At each open end of a robot's U-shaped sheet hull, something must hold the side walls square to the floor. Forty a year, two per robot.

Measured from the ground and the middle plane: the floor's upper face is at 80 mm, the walls' inner faces are at ±198 mm, and the bends between them have a 3 mm inside radius. At the front the walls are only 190 mm high, and the same piece must fit both ends. Keep the middle free above 120 mm for cables and for hands. A floor plate of nose or tail meets the outer face at a height of 90 to 92 mm.

A wheel 88 mm away, its axle 127 mm up, bends its wall with up to 40 N m. Other ribs beside the axle share this; allow 20 N m here, between wall and floor.

The load is bending between wall and floor, so the metal belongs along those two faces: a flat U, laser-cut from 3 mm S235 and welded in. A flat blank needs no bends and fits either end.

The strip across the floor is 28 mm high, up to 108 mm, which leaves the middle free. An ear rises on each wall to 185 mm, 5 mm below the front wall's edge. It tapers from 22 mm wide to 11, since the moment fades upward.

At axle height the ear is 19.3 mm wide. Its section modulus is 3 x 19.3² / 6 = 186 mm³, so 20 N m gives 107 MPa, under half of the yield stress. A 15 mm radius fills the inner corner between ear and strip. The outer corners are rounded to 3.5 mm and clear the hull's bends.

CAD program (build123d, mm):

```python
"""Cross rib, drawn lying flat: x runs across the hull from its middle plane, y is the height above the ground."""

from build123d import *

SHEET = 2
TUB_BEND_R = 3  # inside radius of the hull's bends
HULL_Y = 200
FLOOR_Z = 78
RIB_T, RIB_LOW, RIB_HIGH, RIB_EAR = 3, 108, 185, 22
WALL_Y = HULL_Y - SHEET
FLOOR_TOP = FLOOR_Z + SHEET


def outline(points, plane=Plane.XY):
    """A face inside the points; a third number rounds that corner."""
    if sum(p[0] * q[1] - q[0] * p[1] for p, q in zip(points, [*points[1:], points[0]])) < 0:
        points = points[::-1]
    with BuildSketch(plane) as sketch:
        Polygon(*[p[:2] for p in points], align=None)
        for a, b, radius in (p for p in points if len(p) > 2):
            fillet(sketch.vertices().sort_by_distance((a, b))[0], radius)
    return sketch.sketch


# ties the side walls to the floor at each end of the hull
half = [(WALL_Y, FLOOR_TOP, TUB_BEND_R + 0.5), (WALL_Y, RIB_HIGH), (WALL_Y - RIB_EAR / 2, RIB_HIGH, 4), (WALL_Y - RIB_EAR, RIB_LOW, 15)]
with BuildPart() as rib:
    extrude(outline(half + [(-p[0], *p[1:]) for p in half[::-1]]), RIB_T)

result = rib.part
```
